Needed: the upturned end of a drone's right wing, which also houses the compass. Datum: body axis; x outboard, y aft from the nose, z up, in mm.
- Bonded at x 499 to a NACA 4412 section, y 251.5 to 361, chord at z 19. Its end rib has a window of 40 x 8 at y 292, z 23.3.
- Ends at x 542, z 44.5 against a cap that leans 35° up: a symmetric section 12% thick, y 271 to 361. The cap has a spigot 2 long, 1.2 inside the outline.
- Compass module, 12 x 12 x 3, 0.5 g, on tape, with a 1.5 thick lead that runs inboard through the window. It must be at least 300 from the motor leads at x 175, and reachable with the cap off.
- Air load 1.6 N.
- 50 a year, outdoors, −10 to 35 °C.

The two ends differ in height, lean and camber, so the skin is lofted through five sections. The lean grows from 0 to 35° and the camber fades from 4% to none, which brings the surface smoothly to the symmetric cap. A double-curved hollow like this suits laser-sintered PA12, and at 1.6 N a skin of about 0.9 mm is ample.

A 0.9 mm wall closes the inner end and gives the glue a face. From it a hollow tongue, 39.8 x 7.8 mm, reaches 5 mm into the neighbour's window. It lines up the joint, and its 37.8 x 5.8 mm opening lets the compass lead through.

The compass lies on a 0.9 mm shelf close to the outer end, at x 535. That is 360 mm from the motor leads, and within reach once the cap is off. A rib behind the shelf serves as its fence. The shelf leans 35° up outboard, like the cap, so the compass's angle must be set in the flight controller before flight; taken as level, it gives a wrong heading.

CAD program (FreeCAD, mm):

```python
"""Right wing tip. With a shelf for the compass, on a rib that is also its fence.

Here x runs along the left wing, so this tip lies at negative x: outboard is -x.
"""

import math
import FreeCAD as App
import Part
from FreeCAD import Vector

WALL, RIB = 0.8, 0.9
GLUE = 0.1
LEAD_IN = 0.4
WING_FOIL = (0.04, 0.12)
TRAILING_EDGE = 0.8
WING = [(95, 224.5, 370.5), (150, 231.5, 369.5), (199, 235, 368.5), (349, 244, 365), (499, 251.5, 361)]
TIP_X = WING[-1][0]
WING_TIP = [(499, 19, 0, 251.5, 0.04), (510, 21.5, 15, 253.5, 0.035), (521, 27.3, 27, 259.5, 0.024), (532, 35.6, 33, 266, 0.011),
            (542, 44.5, 35, 271, 0)]
DUCT_Y, DUCT_Z, DUCT_L, DUCT_H = 292, 23.3, 40, 8  # the cable window in the neighbour's end rib
COMPASS, COMPASS_AT = (12, 12, 3), (-9, 30, -1.5)  # in the right wing's tip, from the nose of its cap: 360 from the nearest motor lead
FOIL_STEPS = 14  # points on each side of an aerofoil
FAR = 80  # a tool that reaches this far from the axis passes through everything


def sin(angle):
    return math.sin(math.radians(angle))


def cos(angle):
    return math.cos(math.radians(angle))


def about(middle, size):
    return middle - size / 2, middle + size / 2


def block(x, y, z):
    size = [max(span) - min(span) for span in (x, y, z)]
    return Part.makeBox(*size, Vector(min(x), min(y), min(z)))


def mirrored(left):
    return left.mirror(Vector(0, 0, 0), Vector(1, 0, 0))


def foil_point(t, chord, foil, depth=0):
    """On a NACA four-digit section, so deep under its skin: t runs from -1 at the lower trailing edge over the nose to 1."""

    def skin(t):
        u, (camber, thickness) = t * t, foil
        half = 5 * thickness * (0.2969 * abs(t) - 0.126 * u - 0.3516 * u**2 + 0.2843 * u**3 - 0.1036 * u**4)
        mean = camber * (1 - ((u - 0.4) / (0.4 if u < 0.4 else 0.6)) ** 2)
        return Vector(u * chord, mean * chord + math.copysign(half * chord + u * TRAILING_EDGE / 2, t), 0)

    along = skin(t + 0.01) - skin(t - 0.01)
    along.normalize()
    return skin(t) + Vector(along.y, -along.x, 0) * depth


def foil_end(chord, foil, depth):
    """Where the room inside a section runs out."""
    t = 1
    while depth > 0 and foil_point(t, chord, foil, depth).y - foil_point(-t, chord, foil, depth).y < 1:
        t -= 0.001
    return t


def aerofoil(x, lead, trail, z, foil, depth=0, lean=0):
    chord = trail - lead
    end = foil_end(chord, foil, depth)
    points = []
    for k in range(-FOIL_STEPS, FOIL_STEPS + 1):
        p = foil_point(end * k / FOIL_STEPS, chord, foil, depth)
        points.append(Vector(x - sin(lean) * p.y, lead + p.x, z + cos(lean) * p.y))
    outline = Part.BSplineCurve()
    outline.interpolate(Points=points, Parameters=[float(k) for k in range(len(points))])
    return Part.Wire([outline.toShape(), Part.makeLine(points[-1], points[0])])


def lofted(sections):
    return Part.makeLoft(sections, True, False, False, 8)


def leaning(side, angle):
    """Turns x outward on that side, and so far up."""
    return App.Rotation(Vector(0, 1, 0), -90 + side * (90 - angle))


def duct(x, inset=0):
    r = DUCT_H / 2 - inset
    s = DUCT_L / 2 - inset - r

    def at(y, z):
        return Vector(min(x), DUCT_Y + y, DUCT_Z + z)

    window = Part.Wire([
        Part.LineSegment(at(-s, -r), at(s, -r)).toShape(),
        Part.Arc(at(s, -r), at(s + r, 0), at(s, r)).toShape(),
        Part.LineSegment(at(s, r), at(-s, r)).toShape(),
        Part.Arc(at(-s, r), at(-s - r, 0), at(-s, -r)).toShape(),
    ])
    return Part.Face(window).extrude(Vector(max(x) - min(x), 0, 0))


def tip_skin(depth):
    trail, thickness = WING[-1][2], WING_FOIL[1]
    return lofted([aerofoil(x, lead, trail, z, (camber, thickness), depth, lean) for x, z, lean, lead, camber in WING_TIP])


def make_left_wing_tip():
    room = tip_skin(1.1 * WALL).cut(block(about(TIP_X, 2 * RIB), (200, 400), (0, FAR)))
    piece = tip_skin(0).cut(room)
    tongue = duct((TIP_X - 5, TIP_X + RIB / 2), GLUE)  # hollow; it sits in the last rib's window
    end_edges = [e for e in tongue.Edges if e.CenterOfMass.x < TIP_X - 5 + 0.01]
    tongue = tongue.makeChamfer(LEAD_IN / 2, end_edges)
    piece = piece.fuse(tongue).removeSplitter()
    return piece.cut(duct((TIP_X - 6, TIP_X + 2 * RIB), GLUE + 1)).removeSplitter()


tip_x, tip_z, tip_lean, tip_lead, _ = WING_TIP[-1]
TIP_END = App.Placement(Vector(tip_x, tip_lead, tip_z), leaning(1, tip_lean))
COMPASS_SEAT = TIP_END * App.Placement(Vector(*COMPASS_AT), App.Rotation())

x, y = (about(0, size) for size in COMPASS[:2])
shelf = block(x, y, (-RIB, 0)).fuse(block(x, (y[1], y[1] + RIB), (-10, 10))).removeSplitter()
shelf = shelf.transformed(COMPASS_SEAT.toMatrix()).common(tip_skin(WALL / 2))

result = mirrored(make_left_wing_tip().fuse(shelf).removeSplitter())
Part.show(result)
```
